- Former for one of two coils in a brake magnet. Datum: the middle of the coil on its axis.
- Holds 2,050 turns of 0.53 mm enamelled wire, 0.6 over the enamel, taped and then potted in resin.
- Outside: a steel bore of 106 mm.
- Inside: a moving plunger of 69.94 mm and a fixed pole of 70 mm, which it must not touch.
- Inner end: rests on a steel face at 28.75 mm.
- Outer end: a 100 x 3 O-ring presses on it and is squeezed to 2.4 mm, between 28.75 and 31.15 mm.
- Both leads leave at the inner end, near the outside.
- 110 V DC; copper at 115 °C; flame-retardant.
- 6,000 a year.

Every millimetre of wall costs copper, so the walls are 1.8 mm at most, in flame-retardant PBT with 30% glass. At 6,000 a year it is injection moulded, with two slides forming the winding space.

The length is 57.5 mm, from the steel face to the O-ring. The bore is 71.4 mm at its middle and 72 at the ends. That leaves at least 0.7 mm around the pole, and draft for cores drawn both ways. The flanges thin towards the rim, which lets the slides out.

The winding space is 53.9 mm long at the barrel. Twenty-three layers of 0.6 mm make 13.8 mm, and the flanges reach 15.25 mm above the barrel, so tape and about 1 mm of resin fit over the wire.

A 4 mm slot through each flange lets leads and resin pass. It starts 1 mm outside the barrel, so the barrel stays whole.

The part in CadQuery (millimetres):

```python
"""Bobbin."""

import cadquery as cq

BOBBIN_D, BOBBIN_L, BOBBIN_BORE, BOBBIN_WALL, SLOT_W = 105.5, 57.5, 71.4, 1.8, 4
FLANGE_TAPER = 0.5
BORE_TAPER = 0.3


def coil_section(diameter):
    """The room between the bobbin's flanges, from its barrel out to that diameter."""
    barrel, inner = BOBBIN_BORE / 2 + BOBBIN_WALL, BOBBIN_L / 2 - BOBBIN_WALL
    outer = inner + FLANGE_TAPER * (diameter / 2 - barrel) / (BOBBIN_D / 2 - barrel)
    return (barrel, -inner), (diameter / 2, -outer), (diameter / 2, outer), (barrel, inner)


bore, end = BOBBIN_BORE / 2, BOBBIN_L / 2
root_low, rim_low, rim_high, root_high = coil_section(BOBBIN_D)
bobbin = (
    cq.Workplane("XZ")
    .polyline([
        (bore, 0), (bore + BORE_TAPER, -end), (BOBBIN_D / 2, -end),
        rim_low, root_low, root_high, rim_high,
        (BOBBIN_D / 2, end), (bore + BORE_TAPER, end),
    ])
    .close()
    .revolve(360, (0, 0, 0), (0, 1, 0))
)

# slots for the leads and the resin
slots = (
    cq.Workplane("XY")
    .box(BOBBIN_D, SLOT_W, BOBBIN_L, centered=(False, True, True))
    .translate((bore + BOBBIN_WALL + 1, 0, 0))
)

result = bobbin.cut(slots)
```
